This is the floor of the robot's turret. The datum is the slew axis, with X towards the arm.

Two arm cheeks, 15.9 mm thick with 114 mm between them, are welded on top from X = -190 to 322. A seat ring, 430 mm outside and 334 inside, is welded underneath. The slew ring below has 16 M12 threads on 390 mm, and can be set at any angle. Its other 16 screws, on 310 mm with 18 mm heads, must stay reachable.

The oil union's head, 108 × 48 mm with ports out to Y = ±40, comes up through the middle. M8 fixings: two valve banks, 270 × 28 mm about (0, ±257); liners at (-255, ±136) and (-215, ±136); a driver at (-82, ±30). Four hood brackets stand between radii 320 and 345.

The covers' opening has a radius of 358 mm. Overturning moment 6.8 kN m. 150 a year.

A disc of 350 mm radius carries the hood brackets and turns with 8 mm to spare in the covers' opening. It is laser-cut from 12.7 mm S355 and welded to cheeks and seat ring; the seat is machined afterwards, so the plate itself needs no milling.

The 16 clearance holes on 390 mm are turned by half a pitch, 11.25°. With a hole on the X axis, the next ones would come 75 mm out and their screw heads would foul the cheeks. The overturning moment puts 4 × 6,800 / (16 × 0.39) = 4.4 kN on the worst screw.

The middle opening is 118 × 94 mm, so the turret can be lowered over the union with its ports in place.

Two 22 mm holes lie over the 310 mm circle. As the turret turns, each hidden screw comes under one of them.

The 14 M8 holes are tapped in the plate. Its thickness gives 1.6 diameters of thread, so no nuts hang underneath.

CAD program (FreeCAD, mm):

```python
"""Turret plate."""

import math
import FreeCAD as App
import Part
from FreeCAD import Vector

T13 = 12.7
CLEAR = {3: 3.4, 4: 4.5, 5: 5.5, 6: 6.6, 8: 9, 10: 11, 12: 13.5, 16: 17.5}
RING_PCD, TURRET_PCD, RING_BOLTS = 310, 390, 16
UNION_WAY = (118, 94)
TURRET_R = 350
DRIVER_SCREWS = [(-82, y) for y in (-30, 30)]
LINER_SCREWS = [(-255, 136), (-215, 136)]
SECTION = 42
BANK_END = 60
UPPER_BANK = (0, 257)


def polar(radius, angle):
    return radius * math.cos(math.radians(angle)), radius * math.sin(math.radians(angle))


def circle_of(diameter, count, start=0):
    return [polar(diameter / 2, start + k * 360 / count) for k in range(count)]


def corners_of(length, width):
    return [(x * length / 2, y * width / 2) for x in (-1, 1) for y in (-1, 1)]


def through(diameter, points, thickness):
    """Cutters for round holes through a plate."""
    return [Part.makeCylinder(diameter / 2, thickness + 2, Vector(x, y, -1)) for x, y in points]


def bank_feet(sections):
    return corners_of(sections * SECTION + 2 * BANK_END + 24, 28)


def moved(points, by):
    return [(x + by[0], y + by[1]) for x, y in points]


TURRET_BOLTS = circle_of(TURRET_PCD, RING_BOLTS, 180 / RING_BOLTS)


def make_turret_plate():
    banks = [(x, side * y) for side in (-1, 1) for x, y in moved(bank_feet(3), UPPER_BANK)]
    liners = [(x, side * y) for side in (-1, 1) for x, y in LINER_SCREWS]

    length, width = UNION_WAY
    way = Part.makeBox(length, width, T13 + 2, Vector(-length / 2, -width / 2, -1))
    way = way.makeFillet(8, [e for e in way.Edges if e.BoundBox.ZLength > T13])

    cutters = [way]
    for diameter, points in (
        (CLEAR[12], TURRET_BOLTS),
        (8, banks + liners + DRIVER_SCREWS),
        (22, circle_of(RING_PCD, 2, 90)),
    ):
        cutters += through(diameter, points, T13)
    return Part.makeCylinder(TURRET_R, T13).cut(cutters)


result = make_turret_plate()
Part.show(result)
```
